This fixed stub carries one end of a turning roller and the gear motor inside it. Datum: the end cap's inner face, z into the roller; 0 degrees is level toward the lead's exit, 90 up.

- End cap: 5 mm thick, pilot 35.9 mm in diameter and 1.5 high; M5 × 16 screws on a 48 mm circle at 90, 210 and 330 degrees.
- Roller: end face at z = 12, bearing 35 × 47 × 7 from there inward; beyond it a 43 mm bore to z = 29.
- Motor: rear face at z = 31, with a recess 35 mm wide and 2 deep; four M4 threads on a 28 mm circle, 12 mm deep.
- Its 8 mm lead leaves near the axis, carries a 19 mm plug, and must exit along the cap at -7 degrees.

Peak torque is 12 N m; the motor cools through this part. 400 a year.

Aluminium 6061-T6 leads the motor's heat to the end cap, and most of the shape is round, so I turn it from bar and then mill the lead's way.

A 58 mm flange, 11 mm thick, takes the three M5 threads and stays 1 mm clear of the roller. A 38.5 mm shoulder at z = 12 stops the bearing on its 35.01 mm journal. Beyond, the nose is 0.1 mm thinner, so the bearing slides on easily, and it ends at z = 33 in the motor's recess.

Four M4 × 35 screws hold the motor. Peak torque loads each with 12,000 / 14 / 4 = 214 N. Their heads lie in a recess 6 mm deep, above the cap's pilot. The screws enter the motor by 8 mm.

A 20 mm bore passes the plug. A notch 9 mm wide beside it and a channel 10 mm deep in the flange then take the lead out at -7 degrees. The motor's holes stand 45 degrees from it.

CAD program (CadQuery, mm):

```python
"""Motor stub. The gear motor is screwed to its end, and sheds its heat through it to the wet end cap.
The lead's plug passes the bore, and the lead is then laid in the channel."""

import math
import cadquery as cq

CLEAR = {3: 3.4, 4: 4.5, 5: 5.5, 6: 6.6, 8: 9}
B6807 = (35, 47, 7)
LEAD = 0.5  # lead-in chamfer
JOURNAL_FIT = 0.01
HEAD_X = 600
CAP_WALL = 5
SEGMENTS = 12
SEGMENT_L = 96
BRUSH_X = SEGMENTS * SEGMENT_L / 2
CUSHION_FITTED = 4
PLUG_X = BRUSH_X + CUSHION_FITTED
PLUG_FLANGE = 3
PLUG_L = 14
HUB_D, HUB_FLANGE, HUB_COLLAR_D, HUB_RECESS, HUB_PCD = 58, 11, 38.5, (36, 6), 48  # the stubs on which the roller runs
HUB_SEAT = HEAD_X - CAP_WALL - PLUG_X - PLUG_FLANGE
MOTOR_PILOT_L, MOTOR_GAP = 2, 2  # MOTOR_GAP: from the motor's case, which stands still, to the plug in the roller's end, which turns with it and ends at z = 29
MOTOR_STUB_L = HUB_SEAT + PLUG_FLANGE + PLUG_L + MOTOR_GAP + MOTOR_PILOT_L
BRUSH_MOTOR_PCD = 28
PLUG_WAY, CHANNEL_ANGLE, CHANNEL_W, CHANNEL_DEPTH, CHANNEL_SLOT = 20, -7, 9, 10, (-5, 10)


def ring_of(pcd, count, start=0):
    return [(pcd / 2 * math.cos(a), pcd / 2 * math.sin(a)) for a in (math.radians(start + 360 * k / count) for k in range(count))]


HUB_HOLES, MOTOR_HOLES = ring_of(HUB_PCD, 3, 90), ring_of(BRUSH_MOTOR_PCD, 4, CHANNEL_ANGLE + 45)
HUB_R, HUB_TOP = (B6807[0] + JOURNAL_FIT) / 2, HUB_SEAT + B6807[2]
HUB_FOOT = [(HUB_D / 2, 0), (HUB_D / 2, HUB_FLANGE), (HUB_COLLAR_D / 2, HUB_FLANGE), (HUB_COLLAR_D / 2, HUB_SEAT), (HUB_R, HUB_SEAT)]
HUB_HOLLOW = [(HUB_RECESS[0] / 2 + LEAD, 0), (HUB_RECESS[0] / 2, LEAD), (HUB_RECESS[0] / 2, HUB_RECESS[1])]
MOTOR_STUB = [*HUB_FOOT, (HUB_R, HUB_TOP + LEAD), (HUB_R - 0.05, HUB_TOP + 2 * LEAD), (HUB_R - 0.05, MOTOR_STUB_L - LEAD), (HUB_R - 0.05 - LEAD, MOTOR_STUB_L)]


def brush_stub(outside):
    """Its flange lies on the end cap at z = 0, over the cap's pilot."""
    profile = [*outside, (0, outside[-1][1]), (0, HUB_RECESS[1]), *reversed(HUB_HOLLOW)]
    body = cq.Workplane("XZ").polyline(profile).close().revolve(360, (0, 0, 0), (0, 1, 0))
    return body.cut(cq.Workplane("XY").pushPoints(HUB_HOLES).circle(5 / 2).extrude(HUB_FLANGE))


def channel(end):
    """From the place where the lead leaves the motor, outward."""
    return (
        cq.Workplane("XY")
        .transformed(rotate=(0, 0, CHANNEL_ANGLE))
        .center((CHANNEL_SLOT[0] + end) / 2, 0)
        .slot2D(end - CHANNEL_SLOT[0] + CHANNEL_W, CHANNEL_W)
    )


result = (
    brush_stub(MOTOR_STUB)
    .cut(cq.Workplane("XY").circle(PLUG_WAY / 2).extrude(MOTOR_STUB_L))
    .cut(channel(HUB_D / 2).extrude(CHANNEL_DEPTH))
    .cut(channel(CHANNEL_SLOT[1]).extrude(MOTOR_STUB_L))
    .cut(cq.Workplane("XY").pushPoints(MOTOR_HOLES).circle(CLEAR[4] / 2).extrude(MOTOR_STUB_L))
)
```
